- Job: the core of a small one-way wheel under a crawling bath toy.
- Datum: the axle's centre, midway between two lugs 8.4 mm apart; x is the rolling direction, y up, z along the axle.
- Axle: fixed, 2 mm.
- Tread: a soft ring, 12 mm outside, 3.4 mm wide, moulded with an 8.9 mm bore. It must not creep off sideways.
- Pawl: pivots at x = -8.4, y = 0.6. Its finger, 1.2 mm wide, lies from z = -4 to -2.8 and catches 3.7 mm from the axle, at 117 degrees from x.
- Rolling back, the wheel must lock within 3 mm at the tread, against 10.5 N there, about 17 N on the pawl.
- Wet floors, grit.
- 600,000 a year; moulds with two slides at most.

Locking within 3 mm sets the ratchet. Sixteen teeth are 22.5 degrees apart, which is 2.4 mm at a 6 mm radius. They stand between 3.6 and 4.5 mm radius, and their faces overhang by 3 degrees, so the load draws the pawl in. Sheared over 1.2 × 1.4 mm, a tooth sees 17 / 1.7 = 10 MPa, which ABS bears.

The teeth are 1.9 mm wide, so the finger keeps 0.7 mm from the flange beside it. Next comes the tread's seat: a 9.4 mm drum that stretches the ring by 0.5 mm, between two 10.4 mm flanges that stop it from creeping. The tread still stands 0.8 mm proud of them.

This seat is an undercut, and two slides form it. The far side is hollowed round a central boss to avoid a thick lump. The boss and the ratchet make the hub 8 mm long, on a 2.2 mm bore, so it runs straight between the lugs.

The model, in build123d:

```python
"""Wheel hub."""

import math
from build123d import *

DRAFT = 0.7  # degrees, on pegs, bosses and bores
PLAY = 0.2  # running clearance of moulded pieces
ON_BASE = (Align.CENTER, Align.CENTER, Align.MIN)
WHEEL_W = 8
TREAD_W = 3.4
DRUM_D = 9.4
HUB_FLANGE = (10.4, 1)  # one on each side of the tread
AXLE_D = 2
RATCHET_TEETH, RATCHET_R, RATCHET_W = 16, (3.6, 4.5), 1.9
RATCHET_HOOK = 3  # degrees by which a tooth's tip overhangs its root, so that the load draws the pawl in
PAWL_BITES = 117


def polar(r, angle, x=0, y=0):
    return (x + r * math.cos(math.radians(angle)), y + r * math.sin(math.radians(angle)))


TREAD_FROM = RATCHET_W + HUB_FLANGE[1] - WHEEL_W / 2


def peg(d, z0, z1, mode=Mode.ADD, draft=DRAFT):
    """A round peg or hole at each current location, d across at z0 and narrowing toward z1."""
    length = abs(z1 - z0)
    with Locations(Location((0, 0, z0), (0 if z1 > z0 else 180, 0, 0))):
        if draft:
            Cone(d / 2, d / 2 - length * math.tan(math.radians(draft)), length, align=ON_BASE, mode=mode)
        else:
            Cylinder(d / 2, length, align=ON_BASE, mode=mode)


def bore(d, z0, z1, lead=0.0):
    """A parallel hole from z0 to z1 at each current location, with a lead-in at z0."""
    peg(d, z0, z1, Mode.SUBTRACT, 0)
    if lead:
        peg(d + 2 * lead, z0, z0 + math.copysign(1.2 * lead, z1 - z0), Mode.SUBTRACT, 45)


def rounded(corners):
    """A face through corners (x, y) or (x, y, radius)."""
    face = Face(Wire.make_polygon([c[:2] for c in corners]))
    for x, y, radius in (c for c in corners if len(c) == 3):
        face = face.fillet_2d(radius, [face.vertices().sort_by_distance((x, y, 0))[0]])
    return face if face.normal_at().Z > 0 else -face


def turned(corners, mode=Mode.ADD):
    """Revolves corners (r, z) or (r, z, radius) about z."""
    revolve(Plane.XZ * rounded(corners), Axis.Z, mode=mode)


side, drum, (flange, t) = WHEEL_W / 2, DRUM_D / 2, HUB_FLANGE
first, second = TREAD_FROM - t, TREAD_FROM + TREAD_W
with BuildPart() as hub:
    rim = [(0, first), (flange / 2, first), (flange / 2, TREAD_FROM), (drum, TREAD_FROM), (drum, second), (flange / 2, second), (flange / 2, second + t, 0.5)]
    turned(rim + [(drum - 1.2, second + t), (drum - 1.25, first + 1.6), (2.2, first + 1.6), (2.1, side), (0, side)])
    face = [(RATCHET_R[1], PAWL_BITES), (RATCHET_R[0], PAWL_BITES - RATCHET_HOOK)]
    ratchet = [polar(r, angle + 360 * k / RATCHET_TEETH) for k in range(RATCHET_TEETH) for r, angle in face]
    extrude(Pos(0, 0, -side) * rounded(ratchet), RATCHET_W)
    bore(AXLE_D + PLAY, -side, side)

result = hub.part
```
